Job: a dummy headlamp in its surround, for the nose of a small lunar rover. Two are fitted, the same way up, so 20 are needed a year.

The nose wall is flat and upright. It has two holes, 2 mm across and 1.45 mm deep, side by side 3.6 mm apart; the datum is midway between them. Seen with left as positive, the next lamp begins at +5.4 mm, and at one of the two places a camera opening begins at −5.1 mm. At the other, the wall's side edge, rounded by 1.5 mm, is at −4.5 mm, with free space beyond. The wall ends 5.5 mm above the datum and 8 mm below it.

The rover runs into things. Allow 50 N straight back on the lamp. Visitors see it from close by, indoors.

The rim and the rounded edges are the whole point of this piece, and they are finer than filament shows well. Resin gives them cleanly, ready for paint.

The tray is 10 mm wide and 10.6 mm high, which just fits between the next lamp, the camera opening and the top of the wall. At the outer place it overhangs the wall's side by 0.5 mm. It is 3 mm deep, with a 1.4 mm floor and a 1.2 mm rim. The lamp is a domed drum 6 mm across. It rises 4.1 mm from the floor, so it stands 2.5 mm ahead of the rim and takes a knock first: 50 N on its 28 mm² is 1.8 MPa, passed straight through the floor to the wall.

Two pegs, 1.8 mm across and 1.2 mm long, keep the tray level and leave the flat back to carry the glue.

The part in CadQuery (millimetres):

```python
"""Small bezel."""

import math
import cadquery as cq

RIGHT, LEFT = -1, 1
SIDES = (RIGHT, LEFT)
LEAD_IN = 0.4
BEZEL_H = 10.6
BEZEL_DEPTH = 3
BEZEL_FLOOR = 1.4
BEZEL_RIM = 1.2
BEZEL_R = 1.8
SMALL_BEZEL_W = 10
SMALL_PEG_PITCH = 3.6
PEG_D = 1.8
PEG_L = 1.2
HEAD_LAMP = (6, 4.1, 2.7)


def pegs(places, d, foot, high):
    """Locating pegs that stand on a face, or hang under it, each with a lead-in."""
    return (
        cq.Workplane("XY", origin=(0, 0, foot))
        .pushPoints(places)
        .circle(d / 2)
        .extrude(high)
        .faces(">Z" if high > 0 else "<Z")
        .edges()
        .chamfer(LEAD_IN)
    )


def lamp_dome(d, high, dome):
    """A dummy lamp."""
    r = (d**2 / 4 + dome**2) / (2 * dome)
    half = math.atan2(dome, d / 2)
    return (
        cq.Workplane("XZ")
        .lineTo(d / 2, 0)
        .lineTo(d / 2, high - dome)
        .threePointArc((r * math.sin(half), high - r + r * math.cos(half)), (0, high))
        .close()
        .revolve(360, (0, 0), (0, 1))
    )


def bezel_tray(width, peg_pitch):
    """A lamp tray on its back, with Y up."""
    pocket = (
        cq.Workplane("XY", origin=(0, 0, BEZEL_FLOOR))
        .rect(width - 2 * BEZEL_RIM, BEZEL_H - 2 * BEZEL_RIM)
        .extrude(BEZEL_DEPTH)
        .edges("|Z")
        .fillet(BEZEL_R - BEZEL_RIM)
    )
    return (
        cq.Workplane("XY")
        .rect(width, BEZEL_H)
        .extrude(BEZEL_DEPTH)
        .edges("|Z")
        .fillet(BEZEL_R)
        .cut(pocket)
        .faces(">Z")
        .edges()
        .fillet(LEAD_IN)
        .union(pegs([(s * peg_pitch / 2, 0) for s in SIDES], PEG_D, 0, -PEG_L))
    )


result = bezel_tray(SMALL_BEZEL_W, SMALL_PEG_PITCH).union(
    lamp_dome(*HEAD_LAMP).translate((0, 0, BEZEL_FLOOR))
)
```
